- Three of these hold a brake's back plate at a fixed distance from its magnet, and guide the armature between them.
- An M2.5 screw passes through each and clamps it between two flat steel faces.
- Between those faces lie the armature, 2.8 mm, the friction disc, 4 mm, and a working gap of 0.1 mm. The spacer may add no more than 0.02 mm of error either way.
- Centres lie on a 30 mm circle. The disc turns inside them and is 24.6 mm across; the magnet is 35 mm across.
- The armature slides on the spacers in notches 4.6 mm wide and leans on them with 0.29 Nm in all.
- Dry, with some lining dust; 12,000 a year.

Length is the size that counts: 2.8 + 4 + 0.1 = 6.9 mm, held to 0.02 mm, since any error goes straight into a gap of 0.1 mm. The spacer is turned from free-cutting bar, and its parted end is faced in a second chucking, because parting alone would not hold that length.

An outside of 4.4 mm leaves the armature 0.2 mm of play in its notches, and stands 0.5 mm clear of the turning disc. The bore of 2.6 mm is close on the M2.5 screw, so the spacers stay on their circle. The wall is then 0.9 mm.

The side load is slight: 0.29 Nm at 15 mm radius is 6.4 N for each. The outer edges are broken by only 0.1 mm, which keeps the end faces wide.

The model, in CadQuery:

```python
"""Brake spacer."""

import cadquery as cq

BRAKE_GAP = 0.1
BRAKE_PLATE_T = 2.8
LINING_T = 4
SPACER_D = 4.4
SPACER_BORE = 2.6
SPACER_BREAK = 0.1
SPACER_L = BRAKE_GAP + BRAKE_PLATE_T + LINING_T


spacer = (
    cq.Workplane("XY")
    .circle(SPACER_D / 2)
    .extrude(SPACER_L)
    .edges("%CIRCLE")
    .chamfer(SPACER_BREAK)
    .faces(">Z")
    .workplane()
    .hole(SPACER_BORE)
)

result = spacer
```
